An electronics tray slides 50 mm and more into a hull, and must then pass its heat to the hull's floor. Soft silicone pads under the tray do this: 40 x 7 mm, 4 mm thick, self-adhesive, 3 W/m K. They tear if they rub.

Design what goes between pad and floor. The tray's underside ends 4 mm above the floor, and the pads should end squeezed by an eighth. The floor begins with a square edge that the part meets on its way in. Ports up to 14 mm wide lie on the floor's centreline; the pad's middle runs 13 mm beside it. The space is dry, and grease is allowed. Two go into each vehicle, 3,000 a year.

The pad has to be squeezed but never rubbed, so a thin metal skid takes the sliding. With 4 mm in all and 3.5 for the squeezed pad, the sheet is 0.5 mm. That squeezes the pad by an eighth.

Aluminium 5052 bends without cracking and adds next to nothing to the heat path: about 0.01 K/W, against 4 K/W for the pad.

The flat is 42 x 9 mm, 1 mm larger than the pad on every side. Its inner edge runs 8.5 mm from the centreline, clear of the ports' 7 mm.

Before it is squeezed, the skid hangs 0.5 mm below the floor's edge. A 6 mm nose, bent up 20 degrees, lifts its tip 2.1 mm, so it rides up the edge. The blank is laser-cut and bent once, and it sticks to the pad's own adhesive.

The model, in CadQuery:

```python
"""Heat shoe. A greased skid under each of the tray's lower pads: its nose rides up onto the hull's flat, and the pad is squeezed but never rubbed."""

import math
import cadquery as cq

SHOE, SHOE_NOSE, SHOE_ANGLE, SHOE_BEND = (42, 9, 0.5), 6, 20, 1


def polar(radius, degrees, z=0):
    return cq.Vector(radius * math.cos(math.radians(degrees)), radius * math.sin(math.radians(degrees)), z)


(length, width, t), inner, outer = SHOE, SHOE_BEND, SHOE_BEND + SHOE[2]
centre = cq.Vector(length / 2, outer)
shoe = (
    cq.Workplane("XZ")
    .moveTo(-length / 2, 0)
    .lineTo(length / 2, 0)
    .threePointArc(centre + polar(outer, SHOE_ANGLE / 2 - 90), centre + polar(outer, SHOE_ANGLE - 90))
    .polarLine(SHOE_NOSE, SHOE_ANGLE)
    .polarLine(t, SHOE_ANGLE + 90)
    .polarLine(SHOE_NOSE, SHOE_ANGLE + 180)
    .threePointArc(centre + polar(inner, SHOE_ANGLE / 2 - 90), centre + polar(inner, -90))
    .lineTo(-length / 2, t)
    .close()
    .extrude(width / 2, both=True)
)

result = shoe
```
